On a robot wrist's tilt axis, a belt pulley must drive a mitre gear while another shaft runs through the middle at a different speed. Measured along the axis from the point where the gear axes cross, ball bearings of 30 mm bore sit at 31 to 38 mm and 58 to 71 mm, the pulley (30 mm bore, 5 mm key) at 71 to 93 mm, and a needle bearing of 21 mm outside diameter at 76 to 88 mm with a 3 mm seal outside it. The inner shaft is 16 mm thick from 15 to 74 mm, the mating gear has 20 stub teeth of module 2.5 at 90° and turns at the same speed, and the drive peaks at 7 N m and about 2,700 rpm in grease; 1,500 a year.

Gear and shaft are one piece here: at the narrow end only about 8 mm lie between bore and tooth roots, which is little for a shaft wall, a key and a gear wall together. It is turned from 16MnCr5, its 20 teeth and keyseat are milled, and it is case hardened. The bearing journal, pulley seat and needle seat are then ground.

The journal is 0.01 mm over 30 mm, so the bearings press on. The pulley seat is 0.02 mm under, so the pulley slides on by hand. A 33 mm shoulder behind the teeth locates the first bearing.

The bore is 17 mm, which clears the inner shaft by 0.5 mm all round, and opens to 21 mm for needle bearing and seal.

The weak spot is under the key: its 3 mm seat leaves 1.5 mm of steel over the needle bearing. I accept that, since the key pushes with only 7 / 0.015 = 470 N.

The part in CadQuery (millimetres):

```python
"""Bevel sleeve."""

import math
import cadquery as cq


def polar(radius, angle):
    return radius * math.cos(math.radians(angle)), radius * math.sin(math.radians(angle))


STOCK = 3
LEAD_IN = 0.5
TIGHT = 0.01
SLIP = 0.02  # a keyed seat under its size, for a hub that is pushed on by hand
KEY_W, KEY_L, KEY_SEAT = 5, 14, 3  # DIN 6885 A
SLEEVE_D = 30
NEEDLE = (15, 21, 12)
NEEDLE_SEAL = (15, 21, 3)
PULLEY_L = 22
BEVEL_MODULE, BEVEL_TEETH, BEVEL_BACKLASH = 2.5, 20, 0.15
BEVEL_ADDENDUM, BEVEL_DEDENDUM = 0.8 * BEVEL_MODULE, BEVEL_MODULE
BEVEL_FRONT = 19
BEVEL_BACK = 30
BEVEL_SHOULDER = 31
BEVEL_PITCH_R, BEVEL_HALF_PITCH = BEVEL_MODULE * BEVEL_TEETH / 2, 180 / BEVEL_TEETH
PRESSURE_ANGLE = 20
INNER_BELT = 71
OUTER_BELT = INNER_BELT + PULLEY_L
NEEDLE_Z = OUTER_BELT - 2 - NEEDLE_SEAL[2] - NEEDLE[2]
SHOULDER_D = 33
BORE_D = 17
SLEEVE_END = OUTER_BELT - 1


def gap_angle(radius, pitch_radius, module, backlash, angle=PRESSURE_ANGLE):
    """Half the angle between two involute teeth, at that radius."""
    pressure = math.radians(angle)
    rolled = math.acos(min(1, pitch_radius * math.cos(pressure) / radius))
    return (math.pi * module / 2 + backlash) / (2 * pitch_radius) + math.tan(rolled) - rolled - math.tan(pressure) + pressure


def tooth_gap(plane, pitch_radius, module, backlash, root, tip):
    """The outline of one gap, on the +X side of the wheel's centre."""
    radii = [root + (tip - root) * k / 5 for k in range(6)]
    flank = [polar(r, math.degrees(gap_angle(r, pitch_radius, module, backlash))) for r in radii]
    other = [(x, -y) for x, y in flank]
    return cq.Workplane(plane).spline(other).lineTo(*flank[-1]).spline(flank[::-1]).close().val()


def bevel_point(height):
    """Radius and z on a mitre gear's back cone, so far above the pitch cone."""
    return BEVEL_PITCH_R + height * math.sqrt(0.5), BEVEL_PITCH_R - height * math.sqrt(0.5)


def bevel_blank():
    """The turned sleeve, with a tooth's middle on its seam."""
    r, z = bevel_point(BEVEL_ADDENDUM)
    seat_r = (SLEEVE_D - SLIP) / 2
    bore_r, needle_r = BORE_D / 2, NEEDLE[1] / 2
    outer = [
        (r * BEVEL_FRONT / z, BEVEL_FRONT),
        (r, z),
        (r + z - BEVEL_BACK, BEVEL_BACK),
        (SHOULDER_D / 2, BEVEL_BACK),
        (SHOULDER_D / 2, BEVEL_SHOULDER),
        ((SLEEVE_D + TIGHT) / 2, BEVEL_SHOULDER),
        ((SLEEVE_D + TIGHT) / 2, INNER_BELT),
        (seat_r, INNER_BELT),
        (seat_r, SLEEVE_END - LEAD_IN),
        (seat_r - LEAD_IN, SLEEVE_END),
    ]
    inner = [
        (needle_r + LEAD_IN, SLEEVE_END),
        (needle_r, SLEEVE_END - LEAD_IN),
        (needle_r, NEEDLE_Z),
        (bore_r + LEAD_IN, NEEDLE_Z),
        (bore_r, NEEDLE_Z - LEAD_IN),
        (bore_r, BEVEL_FRONT + LEAD_IN),
        (bore_r + LEAD_IN, BEVEL_FRONT),
    ]
    return (
        cq.Workplane("XZ")
        .polyline(outer + inner)
        .close()
        .revolve(360, (0, 0, 0), (0, 1, 0))
        .rotate((0, 0, 0), (0, 0, 1), 180 + BEVEL_HALF_PITCH)
    )


def bevel_gaps():
    """The gaps between the teeth: each runs from the back cone toward the apex."""
    cone = BEVEL_PITCH_R * math.sqrt(2)
    back_cone = cq.Plane(origin=(0, 0, 2 * BEVEL_PITCH_R), xDir=(1, 0, -1), normal=(1, 0, 1))
    heel = tooth_gap(back_cone, cone, BEVEL_MODULE, BEVEL_BACKLASH, cone - BEVEL_DEDENDUM, cone + BEVEL_ADDENDUM + 0.4)
    gap = cq.Solid.makeLoft([heel.scale(f) for f in (0.65, 1.05)], True)
    return cq.Compound.makeCompound(
        [gap.rotate(cq.Vector(0, 0, 0), cq.Vector(0, 0, 1), 2 * BEVEL_HALF_PITCH * k) for k in range(BEVEL_TEETH)]
    )


# Seat for a parallel key, on the +X side
keyseat = (
    cq.Workplane("YZ", origin=(SLEEVE_D / 2 - KEY_SEAT, 0, INNER_BELT + PULLEY_L / 2))
    .slot2D(KEY_L, KEY_W, 90)
    .extrude(STOCK + 2)
)

result = bevel_blank().cut(bevel_gaps()).cut(keyseat)
```
